This is the frame of a wafer-gripping hand. Millimetres from wrist axis and arm face; holes x/y.

Arm flange, top z 4: 23.97 spigot; jacks M6x0.5 on 58 circle, screws M3 on 36, at 60°, 180°, 300°; on 54, dowel 3 at 330°, M4 heads at ±80°, ±116°, 8.1 nipples at ±150°. Tilt 0.21°.

z 12.5: cylinder M3 50.5/±6.5, dowels 19/10, 41/-10; guide block M3 87/±7.5, dowels 82/±12.5; boards M2.5 34/±57.5, 70/±57.5; clips M2.5 19/±37; housing M3 28/±72.5, 89.5/±72.5, dowels 62/±73.5.

z 9: blade from x 95, M3 103/±11.5, 103/±34.5, dowels 103/±21; supports M2 100/±44, 111/±44; sensor M2 105/-51.5, 111/-51.5; optics M2 81/±24.5, 81/±33.5. The optics' 0.5 fibres run forward at y ±29, the sensor's 1.6 cable back at y -51.5.

Sides y ±82, z 8.5: guard rails, M4 at x 47, 124, pins 4 at 57, 113; 500 N.

Rollers pass at z 12 to y ±71.4. Stay 1 mm off wafers of radius 150 about x 266. The supports' screws drain the wafer's static through the plate to the flange screws. Under 0.4 kg; ISO class 3; 300 yearly.

One plate carries nearly everything, on two levels, and must tilt on its flange. I mill it from 8 mm of 6061 and anodise it black. The threads and the flange screws' spot faces are masked and stay bare, since anodising would block the static's way. About 120 cm³ x 2.7 = 324 g; steel would weigh 950 g.

- The underside stands 0.5 mm above the flange. The 24 mm bore is only 2.5 mm long and opens to 25 mm above, so the plate can tilt without jamming on the spigot.
- Nipples clear their 9 mm holes, and the arm's screw heads their 8 mm ones.
- Pockets and blade seat are sunk to z 9, which leaves a 4.5 mm floor.
- Along each side a rib runs forward from y 68.5 to 82. The front rail screw's hole, 9.8 mm deep, ends 3.7 mm inside it. A rebate at z 11.5 lets the rollers pass 0.5 mm above.
- The front edge is an arc of radius 153 about x 266, 3 mm clear of the wafers.

CAD program (CadQuery, mm):

```python
"""Base plate.

It is drawn with its underside at z = 0, which is 4.5 above the arm face; SEAT, LEDGE_Z, LAND_Z and DECK count from the arm face. Left is +y.
"""

import cadquery as cq
from math import cos, dist, radians, sin, sqrt, tan

CLEAR = {1.6: 1.8, 2: 2.2, 2.5: 2.9, 3: 3.4, 4: 4.5}
PITCH = {1.6: 0.35, 2: 0.4, 2.5: 0.45, 3: 0.5, 4: 0.7, 5: 0.8, 6: 1, 8: 1}  # M8 is fine
COUNTERBORE = {3: (6, 3.2)}  # diameter, depth
DOWEL_FIT = 0.02  # reamed under for a press fit, over for a slip fit
LEAD_IN = 0.5
WAFER_R = 150
WAFER_X = 270  # its centre when gripped
PICK_SHORT = 4  # a wafer is picked up 1 to 4 short of the fingers, and its neighbours in the carrier stay there
STACK_X = WAFER_X - PICK_SHORT
FLANGE_T = 4
SPIGOT_D = 24
FLANGE_PCD = 54
ARM_BOLT_ANGLES, ARM_BOLT_WAY_D = (80, 116, 244, 280), 8  # the arm's four M4 drop through the base plate
FLANGE_DOWEL_ANGLE = 330
PORT_ANGLE = 150
LEVEL_ANGLES, LEVEL_PCD, FLANGE_SCREW_PCD, LEVEL_GAP = (60, 180, 300), 58, 36, 0.5
LEVEL_SCREW = 6
SPIGOT_LAND, SPIGOT_RELIEF_D = 2.5, 25  # the base plate is centred over so short a length that it can tilt
CONE_WASHER_T = 0.6
SPOT_FACE_D = 7.5
BASE_Z = FLANGE_T + LEVEL_GAP
WRIST_R = 35
COVER_SPREAD, FLARE, WING_RAKE = 7, 28, 16  # degrees
WING_X, WING_Y = 24.5, 77
FRONT_X = 94
BASE_T = 8
DECK = BASE_Z + BASE_T
OUTER_R = 1.5
INNER_R = 5.5  # inside corners of the outline, for a cutter of 10
POCKET_R = 3.5
HOUSING_DOWEL_D = 3


def both_sides(*spots):
    return [(x, side * y) for x, y in spots for side in (1, -1)]


def on_flange(*angles, pcd=FLANGE_PCD):
    return [(pcd / 2 * cos(radians(a)), pcd / 2 * sin(radians(a))) for a in angles]


LEVEL_SCREWS, FLANGE_SCREWS = on_flange(*LEVEL_ANGLES, pcd=LEVEL_PCD), on_flange(*LEVEL_ANGLES, pcd=FLANGE_SCREW_PCD)
HOUSING_SCREWS = both_sides((28, 72.5), (89.5, 72.5))
HOUSING_DOWELS = both_sides((62, 73.5))
PORTS = on_flange(PORT_ANGLE, -PORT_ANGLE)  # air on the left opens the grip; the cylinder breathes through the right
SEAT = 9  # level of the blade's seat and of the pockets' floors
TONGUE_GAP = 3  # from the edges of the wafers in the carrier
LAND_X0, LAND_RUN, LAND_X1, LAND_Y = 37, 5, 130, 82  # the guard's rails are screwed to a land along each side
SEAT_Y = 68.5  # beyond this the lands run on as ribs, wide enough to close round the holes for the rails
LEDGE_Y, LEDGE_Z = 72.5, 11.5  # the ribs are rebated under the rollers
BAY_X0, BAY_X1, BAY_Y0, BAY_Y1 = 29, 88.5, 21, 69
CHANNEL_W = 3.5
LAND_Z = BASE_Z + BASE_T / 2
RAIL_SCREW_XS = (47, 124)
RAIL_THREAD_L = 7.7
PIN_XS = (57, 113)
PIN_HOLE_D = 4.2
PIN_HOLE_DEPTH = 5
DOWEL_D = 3
BOARD_X, BOARD_Y = 52, 53.5
BOARD_HOLES = ((-18, 4), (18, 4))
BOARD_BOSS_R = 3
OPTIC_X = 81
OPTIC_HOLE_Y = 4.5
SENSOR_X = 102
SENSOR_Y = -51.5
SENSOR_HOLES = (3, 9)
CLAMP_X = 103
CLAMP_PITCH = 23
CLAMP_YS = [(k - 1.5) * CLAMP_PITCH for k in range(4)]
BLADE_DOWELS = both_sides((CLAMP_X, 21))
FIBRE_ROOT_Y = 29
CHANNEL_YS = (FIBRE_ROOT_Y, -FIBRE_ROOT_Y, SENSOR_Y)  # through the base plate's front wall
SUPPORT_X = 96
SUPPORT_HOLES = (4, 15)
SUPPORT_Y = 44
CYL_X = 13
CYL_SCREWS, CYL_DOWELS = both_sides((37.5, 6.5)), ((6, 10), (28, -10))  # from its rear face
GUIDE_L = 16
GUIDE_X = FRONT_X - GUIDE_L
NIPPLE_WAY_D = 9  # it stands on the flange, clear of the base plate, so no air crosses the joint that is levelled
CLIP_REACH = 5
CABLE_CLAMP_X, CABLE_CLAMP_Y = 19, 32
CYLINDER_SCREWS = [(CYL_X + x, y) for x, y in CYL_SCREWS]
GUIDE_SCREWS, GUIDE_DOWELS = both_sides((GUIDE_X + 9, 7.5)), both_sides((GUIDE_X + 4, 12.5))
DIAMOND_PIN, CYLINDER_DOWEL = [(CYL_X + x, y) for x, y in CYL_DOWELS]
GRIPPER_DOWELS = [DIAMOND_PIN, CYLINDER_DOWEL, *GUIDE_DOWELS]
SUPPORT_SCREWS = both_sides(*[(SUPPORT_X + x, SUPPORT_Y) for x in SUPPORT_HOLES])
CLAMP_SCREWS = [(CLAMP_X, y) for y in CLAMP_YS]
BOARD_SCREWS = both_sides(*[(BOARD_X + x, BOARD_Y + y) for x, y in BOARD_HOLES])
OPTIC_SCREWS = both_sides(*[(OPTIC_X, FIBRE_ROOT_Y + y) for y in (-OPTIC_HOLE_Y, OPTIC_HOLE_Y)])
SENSOR_SCREWS = [(SENSOR_X + x, SENSOR_Y) for x in SENSOR_HOLES]
CABLE_SCREWS = both_sides((CABLE_CLAMP_X, CABLE_CLAMP_Y + CLIP_REACH))
BASE_THREADS = {  # all tapped through
    2: OPTIC_SCREWS + SENSOR_SCREWS + SUPPORT_SCREWS,
    2.5: BOARD_SCREWS + CABLE_SCREWS,
    3: CYLINDER_SCREWS + GUIDE_SCREWS + CLAMP_SCREWS,
}


def symmetric(*half):
    """A polygon's corners, anticlockwise, from those on the left listed rear to front."""
    return [(x, -y) for x, y in half] + list(reversed(half))


def round_corners(body, spots, radius):
    """Fillet the upright edges that stand at these spots."""
    return (
        body.edges("|Z")
        .filter(lambda edge: any(dist((edge.Center().x, edge.Center().y), spot) < 1e-3 for spot in spots))
        .fillet(radius)
    )


TANGENT = (-WRIST_R * sin(radians(COVER_SPREAD)), WRIST_R * cos(radians(COVER_SPREAD)))
NECK_Y = WRIST_R / cos(radians(COVER_SPREAD))  # the flare begins abreast of the wrist axis


def base_blank():
    """The round end and its flare, with lands for the guard and a tongue for the blade that keeps clear of the wafer below."""
    flare, rake = tan(radians(FLARE)), tan(radians(WING_RAKE))
    root_x = (WING_X - (WING_Y - NECK_Y) * rake) / (1 - flare * rake)
    neck, root, wing = (0, NECK_Y), (root_x, NECK_Y + root_x * flare), (WING_X, WING_Y)
    land = (LAND_X0, WING_Y), (LAND_X0 + LAND_RUN, LAND_Y), (LAND_X1, LAND_Y)
    gap_r = WAFER_R + TONGUE_GAP
    tip = (LAND_X1, sqrt(gap_r**2 - (STACK_X - LAND_X1) ** 2))

    outline = symmetric(TANGENT, neck, root, wing, *land)
    blank = (
        cq.Workplane("XY", origin=(0, 0, BASE_T))
        .polyline(outline)
        .threePointArc((-WRIST_R, 0), outline[0])
        .close()
        .extrude(-BASE_T)
        .cut(cq.Workplane("XY", origin=(STACK_X, 0, 0)).circle(gap_r).extrude(BASE_T))
    )
    blank = round_corners(blank, symmetric(neck, root, land[0]), INNER_R)
    return round_corners(blank, symmetric(wing, land[1], land[2], tip), OUTER_R)


def seat(half_width, level):
    """The lowered front between the ribs."""
    return (
        cq.Workplane("XY", origin=(FRONT_X, 0, level - BASE_Z))
        .box(LAND_X1 - FRONT_X + 2 * INNER_R, 2 * half_width, DECK - level, centered=(False, True, False))
        .edges("|Z")
        .fillet(INNER_R)
    )


def land_holes(xs, diameter, depth):
    return (
        cq.Workplane("XZ", origin=(0, LAND_Y, LAND_Z - BASE_Z))
        .pushPoints([(x, 0) for x in xs])
        .circle(diameter / 2)
        .extrude(depth)
        .mirror("XZ", (0, 0, 0), union=True)
    )


floor, sunk = SEAT - BASE_Z, DECK - SEAT


def bays():
    """A pocket each side of the spine, with two ledges for its board."""
    bay = cq.Workplane("XY", origin=(BAY_X0, BAY_Y0, floor)).box(BAY_X1 - BAY_X0, BAY_Y1 - BAY_Y0, sunk, centered=False)
    for x, y in BOARD_HOLES:
        bay = bay.cut(
            cq.Workplane("XY", origin=(BOARD_X + 2 * x, BOARD_Y + y, floor))
            .slot2D(2 * abs(x) + 2 * BOARD_BOSS_R, 2 * BOARD_BOSS_R)
            .extrude(sunk)
        )
    return bay.edges("|Z").edges("<X or >X").fillet(POCKET_R).mirror("XZ", (0, 0, 0), union=True)


plate = base_blank().cut(bays())

# The blade's seat, and channels to it for both fibres and the sensor's cable
channels = (
    cq.Workplane("XY", origin=(BAY_X1 - POCKET_R, 0, floor))
    .pushPoints([(0, y) for y in CHANNEL_YS])
    .box(GUIDE_L, CHANNEL_W, sunk, centered=(False, True, False))
)
plate = plate.cut(seat(SEAT_Y, SEAT)).cut(channels).cut(seat(LEDGE_Y, LEDGE_Z))

plate = (
    plate.pushPoints([(0, 0)])
    .cboreHole(SPIGOT_D, SPIGOT_RELIEF_D, BASE_T - SPIGOT_LAND)
    .edges(cq.selectors.NearestToPointSelector((0, 0, 0)))
    .chamfer(LEAD_IN)
)

plate = (
    plate.pushPoints(on_flange(FLANGE_DOWEL_ANGLE))
    .hole(DOWEL_D + DOWEL_FIT)
    .pushPoints(BLADE_DOWELS + GRIPPER_DOWELS)
    .hole(DOWEL_D - DOWEL_FIT)
    .pushPoints(HOUSING_DOWELS)
    .hole(HOUSING_DOWEL_D - DOWEL_FIT)
    .pushPoints(on_flange(*ARM_BOLT_ANGLES))
    .hole(ARM_BOLT_WAY_D)
    .pushPoints(PORTS)
    .hole(NIPPLE_WAY_D)
    .pushPoints(LEVEL_SCREWS)
    .hole(LEVEL_SCREW)
    .pushPoints(FLANGE_SCREWS)
    .cboreHole(CLEAR[3], SPOT_FACE_D, CONE_WASHER_T)
    .pushPoints(HOUSING_SCREWS)
    .hole(CLEAR[3])
    .cut(cq.Workplane("XY").pushPoints(HOUSING_SCREWS).circle(COUNTERBORE[3][0] / 2).extrude(COUNTERBORE[3][1]))
)
for size, spots in BASE_THREADS.items():
    plate = plate.pushPoints(spots).hole(size)

plate = (
    plate.cut(land_holes(PIN_XS, PIN_HOLE_D, PIN_HOLE_DEPTH))
    .cut(land_holes(RAIL_SCREW_XS, 4, RAIL_THREAD_L))
    .cut(land_holes(RAIL_SCREW_XS, 4 - PITCH[4], RAIL_THREAD_L + 3 * PITCH[4]))
)

result = plate
```
